- End stop for a steered wheel unit, which works over ±90° and must be caught just beyond.
- Datum: steering axis at the underside of a 12 mm deck.
- The post hangs from the deck at radius 128, at 103° from the middle of the range, one on each side. An M8 x 20 countersunk screw comes down through the deck.
- A dog 24 wide turns with the unit, 28 to 34 below the deck, and reaches radius 136.
- A gear with a tip radius of 112 turns 10 to 28 below the deck.
- Peak steering torque is 260 N m.
- Road dust and damp; 400 a year.

At radius 128, the peak torque is a push of 260 / 0.128 = 2.0 kN on the post, centred 31 mm below the deck.

A plain 20 mm pin takes it. The bending moment is 63 N m, which gives 82 MPa at the tapped section and 63 / 0.0095 = 6.6 kN in the screw. The size also fits its neighbours: the post clears the gear's teeth by 6 mm. With the dog's half width of 12 it is met at about 93°, so 3° remain beyond the working range.

It is 36 mm long and so ends 2 mm below the dog, which therefore strikes with its full thickness.

The post is turned from free-cutting steel and zinc-plated against damp. The top is flat, with only a 0.5 mm chamfer, because that face stops the post from tilting. Its M8 thread is 16 deep; the screw uses 8 of it.

The model, in FreeCAD:

```python
"""Steering post, about its own axis; z = 0 is its top, against the deck's underside.

DECK_Z and GEAR_Z are the undersides of deck and gear, counted from the floor.
"""

import FreeCAD as App
import Part
from FreeCAD import Vector

DECK_Z = 230
GEAR_Z = 202
POST_D = 20
DOG_T = 6
PITCHES = {2: 0.4, 3: 0.5, 4: 0.7, 5: 0.8, 6: 1, 8: 1.25, 10: 1.5, 12: 1.75}
EDGE, LEAD_IN = 0.5, 1  # chamfers


def drill(shape, d, depth):
    return shape.cut(Part.makeCylinder(d / 2, depth, Vector(0, 0, -depth)))


def tap_blind(shape, m, depth):
    """A blind thread, with its core hole running on under it."""
    shape = drill(shape, m, depth)
    return drill(shape, round(m - PITCHES[m], 1), depth + 2 * PITCHES[m])


POST_L, POST_THREAD = DECK_Z - GEAR_Z + DOG_T + 2, (8, 16)

r = POST_D / 2
post = Part.makeCylinder(r, POST_L, Vector(0, 0, -POST_L))
for z, size in ((-POST_L, LEAD_IN), (0, EDGE)):
    post = post.makeChamfer(size, [e for e in post.Edges if abs(e.CenterOfMass.z - z) < 1e-3])
post = tap_blind(post, *POST_THREAD)

result = post
Part.show(result)
```
